On the left of a welding robot's elbow, a 24-pole tool socket needs a mounting that also shields the leads behind it from spatter. The socket has a 30 mm barrel, two M3 threads on a 44 mm circle, and 10 mm of body behind its panel; the elbow's flat face has two M4 threads, the upper one 16 mm further forward and 23 mm higher than the lower. Measured from the lower thread, six 5 mm leads and the socket's 7 mm lead enter from the front, 8 to 24 mm lower and within 21 mm of the face; four of them turn up in a 14 mm sleeve 50 mm ahead, and two run on to the rear. Yearly need: 1,500.

One bent panel does both jobs: it holds the socket and covers the leads. I cut it by laser from 1.52 mm DC01 sheet.

The panel is 76 by 59 mm and stands 25 mm off the elbow on spacer sleeves. The socket's body takes 10 mm of that, which leaves 15 mm for the leads to pass behind it.

The socket's hole is 30.6 mm and lies 32 mm ahead of the lower thread and 6 mm below it, so both mounting screws can still be reached beside the barrel. The two M3 holes stand on a diagonal.

Two 22 mm flanges stiffen the panel and close it toward the elbow. The front one covers only the upper part, so the leads enter below it. The top one stops 30 mm ahead of the lower thread, which leaves the front corner open for the rising sleeve. Rear and bottom stay open for the two leads that run on.

The model, in FreeCAD:

```python
"""Socket box. X points forward, Y out of the elbow's face and Z up; the lower M4 thread is at (-46, 82, 126)."""

import math
import FreeCAD as App
import Part
from FreeCAD import Vector

X = Vector(1, 0, 0)
Y = Vector(0, 1, 0)


def polar(radius, angle, centre=(0, 0)):
    return centre[0] + radius * math.cos(math.radians(angle)), centre[1] + radius * math.sin(math.radians(angle))


def spaced(count, first=0):
    return [first + 360 * k / count for k in range(count)]


CLEARANCE = {3: 3.4, 4: 4.5}
SPACER = 25  # length of the sleeves that covers, brackets and clips stand on
THIN = 1.52
THIN_RADIUS = 1.6
ELBOW_LEFT = 82
BOX_FACE = ELBOW_LEFT + SPACER  # inner face of the panel
SOCKET_BOX_BOLTS = [(-46, 126), (-30, 149)]
TOOL_SOCKET, TOOL_SOCKET_BARREL = (-14, 120), 30
TOOL_SOCKET_BOLTS = [polar(44 / 2, angle, TOOL_SOCKET) for angle in spaced(2, 135)]


def flange(a, b, length, corner=3):
    """Bends a flange by 90 degrees from the edge a to b of the panel, which has the outside on its left."""
    start = Vector(a[0], BOX_FACE + THIN, a[1])
    edge = Vector(b[0], BOX_FACE + THIN, b[1]) - start
    width = edge.Length
    pivot = THIN + THIN_RADIUS

    section = Part.Face(Part.makePolygon([
        Vector(0, 0, 0), Vector(width, 0, 0), Vector(width, 0, THIN), Vector(0, 0, THIN), Vector(0, 0, 0)]))
    bend = section.revolve(Vector(0, 0, pivot), X, 90)

    leaf = Part.makeBox(width, THIN, length, Vector(0, THIN_RADIUS, pivot))
    corners = [e for e in leaf.Edges
               if abs(e.Length - THIN) < 1e-6 and abs(e.CenterOfMass.z - pivot - length) < 1e-6]
    leaf = leaf.makeFillet(corner, corners)

    inward = Vector(0, -1, 0)
    place = App.Placement(start, App.Rotation(edge, inward.cross(edge), inward, "ZXY"))
    return [part.transformed(place.toMatrix()) for part in (bend, leaf)]


def hole(spot, d):
    """A round hole through the panel."""
    return Part.makeCylinder(d / 2, THIN + 2, Vector(spot[0], BOX_FACE - 1, spot[1]), Y)


def socket_box_panel():
    face = Part.makeBox(76, THIN, 59, Vector(-64, BOX_FACE, 98))
    corner = [e for e in face.Edges
              if abs(e.CenterOfMass.x + 64) < 1e-6 and abs(e.CenterOfMass.z - 98) < 1e-6]
    face = face.makeFillet(3, corner)
    flanges = flange((12, 155), (12, 124), 22) + flange((-64, 157), (-16, 157), 22)
    return face.multiFuse(flanges).removeSplitter()


holes = [hole(spot, CLEARANCE[4]) for spot in SOCKET_BOX_BOLTS]
holes.append(hole(TOOL_SOCKET, TOOL_SOCKET_BARREL + 0.6))
holes += [hole(spot, CLEARANCE[3]) for spot in TOOL_SOCKET_BOLTS]

result = socket_box_panel().cut(holes)
Part.show(result)
```
